- Holds a proximity sensor that tells whether a spring-loaded clamp has closed on a part.
- Datum: centre of an air cylinder's top face, z up.
- The cylinder is 64 mm square. Its four M6 screws stand on a 50 mm square, with 10 mm heads on top, and can hold the bracket too.
- A 20 mm piston rod rises through the centre.
- Above it turns a steel collar, 40 mm in diameter, normally from z = 14 to 30. It drops 6 mm if the clamp finds no part. A steel spring, 34 mm in diameter, stands on it.
- Sensor: M12 × 1, 50 long, 30 g, range 2 mm, with two thin nuts 18 across flats. Its axis is horizontal at z = 28, and its face is 21 mm from the centre.
- Dry, some vibration.
- Yearly need: 12.

The sensor weighs 30 g, so stiffness and position matter more than strength. A single bend in 2 mm DC01 does the job, laser-cut for 12 a year.

The base goes under the heads of two of the cylinder's own screws, through 6.6 holes 50 apart, and needs no extra threads. It ends 15 from the centre, 5 clear of the piston rod. At 70 wide it has 10 mm beyond each screw's centre.

The upright stands with its inner face at 36, outside the cylinder's edge at 32. That leaves the screw heads clear of the bend. A 12.5 hole at z = 28 takes the sensor, and the nuts on either side set its 1 mm gap to the collar. The sheet runs on to 42, so the nuts bear fully. At z = 28 the sensor looks at the collar's upper part and loses it after the 6 mm drop. The spring that then comes before it is 4 mm from its face, twice its range.

The model, in OpenSCAD:

```openscad
// Switch bracket.

$fn = 96;

CLEARANCE = 6.6;  // M6
TUBE = 100;
LOW_RAIL_Z = 180;
RELEASE_BODY = [64, 60];
RELEASE_SCREWS = 50;
CLAMP_SWITCH_X = -36;
CLAMP_SWITCH_Z = 418;  // the sensor loses the collar if the clamp finds no part
BRACKET_T = 2;

RELEASE_Z = LOW_RAIL_Z + 1.5 * TUBE;

t = BRACKET_T;
eye = CLAMP_SWITCH_Z - RELEASE_Z - RELEASE_BODY[1];
half = RELEASE_SCREWS / 2;
eps = 0.01;

function arc(centre, r, from, to, steps = 24) =
    [for (i = [0 : steps])
        let (a = from + (to - from) * i / steps)
        centre + r * [cos(a), sin(a)]];

// Sheet of thickness t from a foot along x to an upright, bent to an inside radius of t.
module folded(foot_end, upright_x, top, t, depth) {
    bend = [upright_x + t, 2 * t];
    rotate([90, 0, 0])
        linear_extrude(depth, center = true)
            polygon(concat(
                [[foot_end, 0], [foot_end, t]],
                arc(bend, t, 270, 180),
                [[upright_x, top], [upright_x - t, top]],
                arc(bend, 2 * t, 180, 270)
            ));
}

difference() {
    folded(10 - half, CLAMP_SWITCH_X, eye + 14, t, 2 * half + 20);

    for (s = [-1, 1])
        translate([-half, s * half, -eps])
            cylinder(d = CLEARANCE, h = t + 2 * eps);

    translate([CLAMP_SWITCH_X - t - eps, 0, eye])
        rotate([0, 90, 0])
            cylinder(d = 12.5, h = t + 2 * eps);
}
```
